One sheet of the stator core in a small drone motor, needed 2,720,000 times a year. The core, at most 12 mm high, is bonded on a tube of 11.12 mm diameter that has a flat 5.31 mm from the axis, and it stands inside fourteen magnets whose inner faces lie on a 22.5 mm circle and which turn at up to 8,000 rpm. It carries twelve coils of doubled 0.4 mm wire over 0.15 mm of insulation, and it is coated and wound as a block before it meets the tube.

Fourteen poles at 8,000 rpm cycle the flux at 7 × 8,000 / 60 = 933 Hz, so eddy losses settle the thickness. At 0.35 mm they are half those of 0.5 mm sheet. Thinner steel would lose less still, but needs more strokes for each core. Millions of sheets call for a progressive die.

The outside is 22 mm, for a 0.25 mm air gap. The bore of 11.2 mm leaves room for adhesive, and its flat sets the angle. Twelve teeth are 1.9 mm wide; the ring inside them is 1.2 mm, enough because it carries half a tooth's flux. Slot mouths of 1.4 mm keep 1.1 mm after insulation, which passes both wires side by side.

Three pegs, 0.6 mm across and 0.15 mm high, press into the next sheet and make the core one block. They stand at the roots of teeth, where the steel is broadest. But with pegs on every sheet, each core locks to the next in the die, and the pegs left standing at its end make 34 sheets 34 × 0.35 + 0.15 = 12.05 mm high, 0.05 mm too much. So one sheet in 34, the one at the peg end of each core, has three 0.6 mm holes right through it in place of the pegs. They take the pegs of its neighbour and offer none to the next core, and the core is 34 × 0.35 = 11.9 mm high. The die needs a punch for these holes that acts on that sheet alone. The program draws both sheets and gives the common one as its result.

The model, in CadQuery:

```python
"""Lamination."""

import math
import cadquery as cq

TUBE_D = 11.2
TUBE_FLAT = 5.35
STATOR_D = 22
TEETH = 12
SHEET_T = 0.35
YOKE_D, TOOTH_W, TOOTH_TIP, SLOT_MOUTH = 13.6, 1.9, 0.8, 1.4
PEG_R, PEG_D, PEG_H, PEG_PRESS, PEG_ANGLES = 6.6, 0.6, 0.15, 0.02, (45, 165, 285)  # half-sheared pegs interlock the sheets
PEGS = [(PEG_R * math.cos(math.radians(angle)), PEG_R * math.sin(math.radians(angle))) for angle in PEG_ANGLES]


def lamination_slot():
    """One winding slot, on +x."""
    floor = YOKE_D / 2
    tip = STATOR_D / 2 - TOOTH_TIP
    mouth_end = STATOR_D / 2 + 0.5
    half_pitch = math.radians(180 / TEETH)

    def wall(x):
        return x * math.tan(half_pitch) - TOOTH_W / 2 / math.cos(half_pitch)

    upper = [
        (floor, wall(floor)),
        (tip, wall(tip)),
        (tip, SLOT_MOUTH / 2),
        (mouth_end, SLOT_MOUTH / 2),
    ]
    lower = [(x, -y) for x, y in reversed(upper)]
    return cq.Sketch().polygon(upper + lower + upper[:1]).vertices().fillet(0.25)


def stack_bore():
    half_flat = math.sqrt((TUBE_D / 2) ** 2 - TUBE_FLAT**2)
    return (
        cq.Workplane("XY")
        .moveTo(TUBE_FLAT, -half_flat)
        .lineTo(TUBE_FLAT, half_flat)
        .threePointArc((-TUBE_D / 2, 0), (TUBE_FLAT, -half_flat))
        .close()
        .extrude(SHEET_T)
    )


slots = (
    cq.Workplane("XY")
    .polarArray(0, 0, 360, TEETH)
    .placeSketch(lamination_slot())
    .extrude(SHEET_T)
)
pegs = (
    cq.Workplane("XY", origin=(0, 0, SHEET_T))
    .pushPoints(PEGS)
    .circle((PEG_D + PEG_PRESS) / 2)
    .extrude(PEG_H)
)
sockets = cq.Workplane("XY").pushPoints(PEGS).circle(PEG_D / 2).extrude(PEG_H)

result = (
    cq.Workplane("XY")
    .circle(STATOR_D / 2)
    .extrude(SHEET_T)
    .cut(stack_bore())
    .cut(slots)
    .union(pegs)
    .cut(sockets)
)
```
